- Closes a window robot's two gear drives and air duct; carries fan and board.
- Datum: fan axis and base's top face, mm. All but the board, the battery and the pressure tube repeats after half a turn.
- Base bosses: (−25, 93), (58, 86), (29, 58), (−51, 58), (−46, 8).
- Gear pocket: radius 25.6 at (0, 73). On its axis, a bearing 11 × 5 from z 3.5, pushed up by 40 N, aligned with one in the base. The gear: radius 24.6, rim's top z −5.3, hub's top z 2.5.
- Worm wheel: radius 19.4, top z 2.5, on a 3 mm pin at (26.5, 85.3), top z 7.
- Worm: radius 3.8, x 48.2, z 0, y from 66.8; bearing 10 × 4 from y 98.3; thrust 22 N.
- Motor: radius 13.9, on the worm's axis; with tabs, y 11.8 to 63.8. In front of it, above z 0: a plate 14.8 wide, to y 65, and a screw head of radius 2.5 at z 8, to y 67.1.
- Base's screw towers: radius 4.7, top z 10, at (37, 112), (−45, 102), (−54, 24).
- Battery: 54 × 22, top z 8, centred at (−8.5, 113.1), turned 12° anticlockwise from x.
- Duct: 13 wide, through (−38, 86), (−38, 30), (0, 0).
- Foam gaskets, 1 mm thick when pressed: between duct and plate, and between the wall round the impeller and the fan.
- Pressure tube: bore 2.5, from the duct at (38, −46).
- Impeller: radius 33, neck radius 14.4. Fan seats: z 14.8, radius 44, at −25° and every 90°.
- Board seats: z 13, (±39, −83), (−6, −101.5).
- Two-part mould; 60,000 yearly.

One ABS moulding holds all these seats, so their places come from one tool and nothing is set by hand. The plate is 2 mm thick; the hoods over the gears and the wall round the impeller are 1.6 mm.

Alignment comes first. A lip 4.5 mm deep enters each gear pocket with 0.05 mm of radial play and centres the upper bearing over the lower. The wheel pins stand 179 mm apart, a length on which two mouldings differ. Their seats are therefore slots, 0.3 mm longer along that line and close across it.

Six ribs on each hood spread the 40 N from the bearing's seat. Four run to the hood's wall; the two toward the worm wheel end on the roof over it. The hole round the impeller's neck leaves 0.3 mm. Two short spigots on opposite fan bosses keep the fan central in it.

The worm's hood is open opposite its bearing. Its mouth closes on a sloping face of the mould, so no slide is needed.

CAD program (CadQuery, mm):

```python
"""Inner cover. The base's top face, the brief's z 0, lies at z 38 here."""

import math
import cadquery as cq

DISC_Y = 73  # each disc's axis from the fan's
WALL, INNER_WALL, RIB, DRAFT = 2, 1.6, 1.2, 0.6
BOSS_D, PILOT_D, CLEAR_D = 6, 2.4, 3.3  # for 2.9 tapping screws
LEAD_IN = 0.4
ROOT_R = INNER_WALL / 2
SMALL_ROOT_R = RIB / 2
HALVES = (0, 180)  # the two drives are turned half round against each other
RIM_R = 69
SPLIT_Z = 38
COVER_SCREWS = ((-25, 93), (58, 86), (29, 58), (-51, 58), (-46, 8))
DUCT_X = -38
DUCT_Y = (30, 86)
POCKET_R, WHEEL_POCKET_R, WORM_BOX = 25.6, 20.2, 4.6  # room for output gear, worm wheel and worm
GASKET_GAP = 1
SPUR_MODULE = 0.8
PINION_TEETH = 13
GEAR_TEETH = 60
MODULE, TEETH, STARTS, WORM_PITCH_D = 0.7, 52, 2, 6  # the module is the normal one
LEAD_ANGLE = math.degrees(math.asin(STARTS * MODULE / WORM_PITCH_D))
AXIAL_MODULE = MODULE / math.cos(math.radians(LEAD_ANGLE))
WHEEL_PITCH_R = AXIAL_MODULE * TEETH / 2
LAY_OUT, LAY_TURN = SPUR_MODULE * (PINION_TEETH + GEAR_TEETH) / 2, 25  # the worm wheel's pin from the disc's axis
LAY_X, LAY_Y = LAY_OUT * math.cos(math.radians(LAY_TURN)), DISC_Y + LAY_OUT * math.sin(math.radians(LAY_TURN))
LAY_PIN, LAY_PIN_Z, LAY_FITS, LAY_PLAY = (3, 26), 19, (2.95, 3.15, 3.05), 0.2  # ISO 2338; its holes in base, wheel and cover; the wheel's play at each end
LAY_SLOT = 0.3  # the cover's holes are slots, this much longer along the line from pin to pin: that distance scatters between the two mouldings
WHEEL_Z = (33.5, 40.5)
WHEEL_BOSS_D = 7
WORM_X, MOTOR_Y, WORM_Y = LAY_X + WHEEL_PITCH_R + WORM_PITCH_D / 2, LAY_Y - 21.5, LAY_Y - 18.5  # the worm's axis, the motor's face and the hub's end
WORM_STEPS = (9.8, 13.8, 23.2, 31.5, 37)
MOTOR_D = 27.7
MOTOR_FLOAT = 0.5
PLATE_T = 1.2
PLATE_HALF = 9.8
UPPER_BEARING = (5, 11, 5, 6.9)
WORM_BEARING = (3, 10, 4, 5.2)
SEAT_GRIP = 0.09
END_PLAY = 0.25
UPPER_Z = 41.5
COVER_EDGE, DOME_H, LIP_H, LIP_PLAY = 48, 3.3, 4.5, 0.05  # a lip in each gear pocket centres the upper bearing over the lower
COVER_Z = SPLIT_Z + WALL
CASING_R, MOUNT_Z, EYE_D, EYE_GAP = 36, 52.8, 26, 0.3
FAN_SCREWS_R, FAN_SCREWS_TURN, SPIGOT = 44, -25, (5.2, 1.4)  # two spigots centre the impeller in its eye
IMPELLER_T = 1.4
BARB_AT, BARB_D, BARB_BORE, BARB_Z = (-DUCT_X, -46), 3, 1.2, 44.5
BOARD_Z = 51
BOARD_SCREWS = ((-39, -83), (39, -83), (-6, -101.5))


def sin(angle):
    return math.sin(math.radians(angle))


def cos(angle):
    return math.cos(math.radians(angle))


def tan(angle):
    return math.tan(math.radians(angle))


def both(points):
    """Each point, and its twin half a turn round the fan's axis."""
    return [(s * x, s * y) for s in (1, -1) for x, y in points]


FAN_SCREWS = [(FAN_SCREWS_R * cos(FAN_SCREWS_TURN + a), FAN_SCREWS_R * sin(FAN_SCREWS_TURN + a)) for a in range(0, 360, 90)]
FAN_SPIGOTS = FAN_SCREWS[::2]
WORM_BEARING_Y, WORM_ROOM_Y = WORM_Y + WORM_STEPS[3], WORM_Y + WORM_STEPS[4] + 0.7
HOOD_MOUTH_Y = MOTOR_Y + PLATE_T + 2.3 + MOTOR_FLOAT  # clear of the motor screws' heads
LAY_AT = (LAY_X, LAY_Y)


def turned(points, at=(0, 0)):
    """An (r, z) outline revolved about Z."""
    return cq.Workplane("XZ").polyline(points).close().revolve(360, (0, 0), (0, 1)).translate((*at, 0))


def spun(body, angle):
    return body.rotate((0, 0, 0), (0, 0, 1), angle)


def peg(d, z0, z1, at=(0, 0), lean=DRAFT):
    """A round post or bore, d across at z0, that narrows by lean toward z1."""
    end = d / 2 - abs(z1 - z0) * tan(lean)
    return turned([(0, z0), (d / 2, z0), (end, z1), (0, z1)], at)


def bore(d, z0, z1, at=(0, 0), lean=0):
    """A hole with a lead-in at its mouth, z0."""
    way = math.copysign(LEAD_IN, z1 - z0)
    return turned([(0, z0), (d / 2 + LEAD_IN, z0), (d / 2, z0 + way), (d / 2 - abs(z1 - z0) * tan(lean), z1), (0, z1)], at)


def pilot(z0, z1, at, d=PILOT_D):
    """The cored hole for a tapping screw."""
    return bore(d, z0, z1, at, DRAFT)


def block(x0, x1, y0, y1, z0, z1, lean=DRAFT):
    return cq.Workplane(origin=((x0 + x1) / 2, (y0 + y1) / 2, z0)).rect(x1 - x0, y1 - y0).extrude(z1 - z0, taper=lean)


def rooted(bodies, z, radius=ROOT_R):
    """Walls or bosses with rounded roots, on an oversize floor whose top is at z."""
    part = cq.Workplane(origin=(0, 0, z - WALL)).box(4 * RIM_R, 6 * DISC_Y, WALL, centered=(True, True, False))
    for body in bodies:
        part = part.union(body)
    roots = cq.selectors.BoxSelector((-RIM_R, -2 * DISC_Y, z - 0.01), (RIM_R, 2 * DISC_Y, z + 0.01))
    return part.edges(roots).fillet(radius)


def dished(pocket, end="<Z", radius=ROOT_R):
    """A pocket that is rounded round its floor (end <Z) or its roof (end >Z)."""
    return pocket.faces(end).edges().fillet(radius)


def along_worm(radius, y0, y1):
    """A cylinder on the axis of the worm at the +Y end."""
    return cq.Workplane("XZ", origin=(WORM_X, y1, SPLIT_Z)).circle(radius).extrude(y1 - y0)


def gear_pockets(radius, grow, z1, lean):
    """Rooms for output gear and worm wheel, measured on the split plane."""
    return [peg(2 * (radius + grow), SPLIT_Z, z1, (0, DISC_Y), lean), peg(2 * (WHEEL_POCKET_R + grow), SPLIT_Z, z1, LAY_AT, lean)]


def worm_seat():
    """The worm bearing's seat, which holds its outer ring both ways. Both halves have a lead-in."""
    _, outside, width, _ = WORM_BEARING
    r, near, far = outside / 2 + 0.02, WORM_BEARING_Y - 0.05, WORM_BEARING_Y + width + 0.05
    half = r + LEAD_IN
    return (
        along_worm(r, near, far)
        .union(along_worm(r - 1.2, near - 3, WORM_ROOM_Y))
        .union(block(WORM_X - half, WORM_X + half, near - LEAD_IN, far + LEAD_IN, SPLIT_Z, SPLIT_Z + 1.2, 25))
    )


def bearing_seat(d, z0, z1):
    """A seat on the disc's axis, open at z0. It has no draft, and grips the ring all round."""
    return bore(d - SEAT_GRIP, z0, z1, (0, DISC_Y))


def cover_plate():
    """It lies on the gear pockets and the duct's gasket, and leaves both motors in the open."""
    can, plate, side, end = WORM_X - MOTOR_D / 2 - 1, MOTOR_Y + PLATE_T + MOTOR_FLOAT + 0.2, WORM_X + PLATE_HALF + INNER_WALL, WORM_ROOM_Y + INNER_WALL
    left, right, duct_end = WORM_X - WORM_BOX - INNER_WALL, WORM_X + WORM_BOX + INNER_WALL, DUCT_Y[1] + DUCT_X + COVER_EDGE
    half = [(COVER_EDGE, -4), (can, 12), (can, plate), (left, plate), (left, HOOD_MOUTH_Y), (right, HOOD_MOUTH_Y), (right, plate), (side, plate), (side, LAY_Y + 6), (right + 0.4, end - 2.5),
            (right - 0.4, end), (left, end), (LAY_X, end - 1), (-POCKET_R, duct_end), (-COVER_EDGE, duct_end)]
    height = MOUNT_Z + 1 - SPLIT_Z
    return (
        cq.Workplane(origin=(0, 0, SPLIT_Z))
        .polyline(both(half)).close().extrude(height)
        .edges("|Z")
        .filter(lambda e: abs(abs(e.Center().x) - COVER_EDGE) < 0.01 and abs(abs(e.Center().y) - duct_end) < 0.01)
        .fillet(COVER_EDGE + DUCT_X)
        .pushPoints([(0, 0)]).circle(CASING_R + WALL).extrude(height)
        .pushPoints(both([LAY_AT])).circle(WHEEL_POCKET_R + INNER_WALL + 0.2).extrude(height)
        .pushPoints([*both(COVER_SCREWS), *FAN_SCREWS, *BOARD_SCREWS]).circle(BOSS_D / 2 + 1).extrude(height)
    )


def pin_slot(z0, z1):
    """The wheel pin's seat in the cover, open at z0. It is close across the line to the other pin, and so keeps the worm's centre distance."""
    along = math.degrees(math.atan2(LAY_Y, LAY_X))
    width = LAY_FITS[2] + 2 * (z1 - z0) * tan(DRAFT)
    mouth = LAY_FITS[2] + 2 * LEAD_IN
    plane = cq.Workplane(origin=(LAY_X, LAY_Y, z0))
    seat = plane.slot2D(width + LAY_SLOT, width, along).extrude(z1 - z0, taper=DRAFT)
    lead_in = cq.Workplane(origin=(LAY_X, LAY_Y, z0)).slot2D(mouth + LAY_SLOT, mouth, along).extrude(LEAD_IN, taper=45)
    return seat.union(lead_in)


def cover_domes(grow):
    """The outside (grow = the wall) or the room (0) of the hoods over one drive."""
    roof, cap, thrust, pin = SPLIT_Z + DOME_H, UPPER_Z + UPPER_BEARING[2] + END_PLAY, WHEEL_Z[1] + LAY_PLAY, LAY_PIN_Z + LAY_PIN[1] + 0.3
    gear, wheel = [pocket if grow else dished(pocket, ">Z") for pocket in gear_pockets(POCKET_R - INNER_WALL, grow, roof + grow, 1)]
    domes = gear.union(wheel).union(along_worm(WORM_BOX + grow, HOOD_MOUTH_Y - (0 if grow else 1), WORM_BEARING_Y - 1.5))
    if grow:
        domes = (
            domes
            .union(along_worm(WORM_BEARING[1] / 2 + grow, WORM_BEARING_Y - 2, WORM_BEARING_Y + WORM_BEARING[2] + grow))
            .union(along_worm(WORM_BEARING[1] / 2 - 1.2 + grow, WORM_BEARING_Y, WORM_ROOM_Y + grow))
            .union(peg(UPPER_BEARING[1] + 2 * grow + 0.6, roof, cap + 0.5 + grow, (0, DISC_Y)))
            .union(peg(LAY_PIN[0] + 2 * grow + 0.6, roof, pin + grow, LAY_AT))
        )
    else:
        domes = (
            domes
            .cut(peg(WHEEL_BOSS_D, thrust, roof, LAY_AT, -45))  # the wheel's hub runs on it, and its rim clear of the roof
            .union(worm_seat())
            .union(bearing_seat(UPPER_BEARING[1], roof, cap))
            .union(pin_slot(thrust, pin))
            .union(peg(UPPER_BEARING[1] - 2.4, cap, cap + 0.5, (0, DISC_Y), 0))
        )
    above = cq.Workplane(origin=(0, 0, SPLIT_Z)).box(4 * RIM_R, 6 * DISC_Y, 20, centered=(True, True, False))
    return domes.intersect(above)


def cover_lip():
    """It enters the gear pocket before the pin meets its seat."""
    outer, inner, end = POCKET_R - LIP_PLAY, POCKET_R - INNER_WALL, SPLIT_Z - LIP_H
    profile = [(inner, SPLIT_Z), (inner + 0.1, end), (outer - 0.6, end), (outer - 0.04, end + 1), (outer, SPLIT_Z), (outer + 0.5, SPLIT_Z), (outer + 0.5, SPLIT_Z + 1), (inner, SPLIT_Z + 1)]
    return (
        turned(profile, (0, DISC_Y))
        .edges("%CIRCLE").filter(lambda e: abs(e.radius() - outer) < 0.01).fillet(LEAD_IN)
        .cut(peg(2 * WHEEL_POCKET_R + 1, SPLIT_Z, end, LAY_AT, -1))
    )


def make_inner_cover():
    casing_z, low = MOUNT_Z - GASKET_GAP, COVER_Z - 0.5
    roof, seat = SPLIT_Z + DOME_H + INNER_WALL, UPPER_BEARING[1] / 2 + 1

    hoods = [spun(hood, turn) for turn in HALVES for hood in gear_pockets(POCKET_R - INNER_WALL, INNER_WALL, roof, 1)]
    cover = rooted([*hoods, peg(2 * (CASING_R + INNER_WALL), casing_z, low, lean=-DRAFT)], COVER_Z)
    bosses = [peg(BOSS_D + (1.2 if at in FAN_SPIGOTS else 0), MOUNT_Z, low, at, -DRAFT) for at in FAN_SCREWS]
    cover = cover.union(rooted(bosses, COVER_Z, SMALL_ROOT_R)).intersect(cover_plate())

    domes, lip = cover_domes(INNER_WALL), cover_lip()
    for turn in HALVES:
        cover = cover.union(spun(domes, turn)).union(spun(lip, turn))
    for at in FAN_SPIGOTS:
        cover = cover.union(peg(SPIGOT[0], MOUNT_Z, MOUNT_Z + SPIGOT[1], at, 5))

    # ribs that spread the discs' thrust over the hoods; two on each end above the worm wheel, the rest at the wall
    rib = (
        cq.Workplane("XZ")
        .polyline([(seat, roof - 0.5), (POCKET_R - 1, roof - 0.5), (POCKET_R - 1, roof + 0.3), (seat, roof + 4)]).close()
        .extrude(1, both=True)
        .intersect(block(0, POCKET_R, -RIB / 2, RIB / 2, roof - 0.5, BOARD_Z))
    )
    for x, y in both([(0, DISC_Y)]):
        for angle in range(0, 360, 60):
            cover = cover.union(spun(rib, angle).translate((x, y, 0)))

    for at in BOARD_SCREWS:
        cover = cover.union(peg(BOSS_D, BOARD_Z, low, at, -DRAFT))
    cover = cover.union(peg(BARB_D, BARB_Z, low, BARB_AT, -1))  # nipple for the pressure tube

    cover = cover.cut(dished(peg(2 * CASING_R, casing_z, COVER_Z)))
    room = cover_domes(0)
    for turn in HALVES:
        cover = cover.cut(spun(room, turn))
    for at in FAN_SCREWS:
        cover = cover.cut(pilot(MOUNT_Z + (SPIGOT[1] if at in FAN_SPIGOTS else 0), COVER_Z, at))
    for at, floor in zip(BOARD_SCREWS, (roof - 0.4, COVER_Z, COVER_Z)):  # the first stands on a hood
        cover = cover.cut(pilot(BOARD_Z, floor, at))
    cover = cover.cut(peg(BARB_BORE, BARB_Z, SPLIT_Z, BARB_AT, -DRAFT))

    eye = cq.Workplane(origin=(0, 0, SPLIT_Z)).circle(EYE_D / 2 + IMPELLER_T + EYE_GAP).extrude(WALL)
    screws = cq.Workplane(origin=(0, 0, SPLIT_Z)).pushPoints(both(COVER_SCREWS)).circle(CLEAR_D / 2).extrude(WALL)
    return cover.cut(eye).cut(screws)


result = make_inner_cover()
```
